A tilting screen hangs in front of the tube that carries it. Between tube and hinge a bracket is missing; 2,000 a year.

Datum: the tube's axis at its top end.

- Tube: 46 mm across, with four M4 screw cores on a 23 mm square.
- Hinge: its foot is 38 mm wide and 4 mm thick, and lies level from 21 to 46 mm in front of the axis, with its underside 4 mm above the tube's end. It has two holes for M4, 24 mm apart, 27 mm in front of the axis.
- Cables with plugs come up through the tube and need a clear way of 25 x 12 mm, without sharp edges.
- A plastic cap goes over everything. It is 43 mm wide inside, starts 21.5 mm behind the axis, and needs one fixing point behind the cables.
- Load: 8 N m of bending from a push on the screen.
- Parts of it may show from below.

Tube end and hinge foot are both level, so a flat plate joins them and nothing has to be folded. It is 42 mm wide, which leaves 0.5 mm to the cap on each side. It is round behind and reaches 36 mm forward, past the hinge's screws.

The weakest section lies at the cable slot, where 14 mm of the width remain. Even if the whole load passed there, 8,000 N mm over 14 x 4² / 6 = 37.3 mm³ would give 214 MPa, under the steel's 235 MPa. The hinge's two M4 screws bite straight into the plate, and 4 mm gives them one diameter of thread without extra nuts.

A slot of 28 x 14 mm takes a snap-in bush, which covers the cut edge for the cables. Four 4.5 mm holes match the tube, and an M3 thread 12.5 mm behind the axis holds the cap.

The plate is cut by laser from S235, tumbled, and powder coated because it may show.

The part in CadQuery (millimetres):

```python
"""Yoke."""

import cadquery as cq

SIDES = (1, -1)  # left, right; the front is -y

RIB = 1.5
THICK = 4
CLEAR = {3: 3.4, 4: 4.5, 5: 5.5, 6: 6.6}  # ISO 273, medium
YOKE_DUCT = (28, 14)
NECK_D = 46
NECK_PORTS = 23
NECK_CAP_SCREW = 12.5
YOKE_REACH = 36

YOKE_SCREWS = [(side * 12, 9 - YOKE_REACH) for side in SIDES]

width = NECK_D - 2 * RIB - 1
yoke = (
    cq.Workplane("XY")
    .moveTo(-width / 2, 0)
    .lineTo(-width / 2, -YOKE_REACH)
    .lineTo(width / 2, -YOKE_REACH)
    .lineTo(width / 2, 0)
    .threePointArc((0, width / 2), (-width / 2, 0))
    .close()
    .pushPoints([(0, 0)])
    .slot2D(*YOKE_DUCT)
    .extrude(THICK)
    .rarray(NECK_PORTS, NECK_PORTS, 2, 2)
    .circle(CLEAR[4] / 2)
    .cutBlind(THICK)
    .pushPoints(YOKE_SCREWS)
    .circle(4 / 2)
    .cutBlind(THICK)
    .pushPoints([(0, NECK_CAP_SCREW)])
    .circle(3 / 2)
    .cutBlind(THICK)
)

result = yoke
```
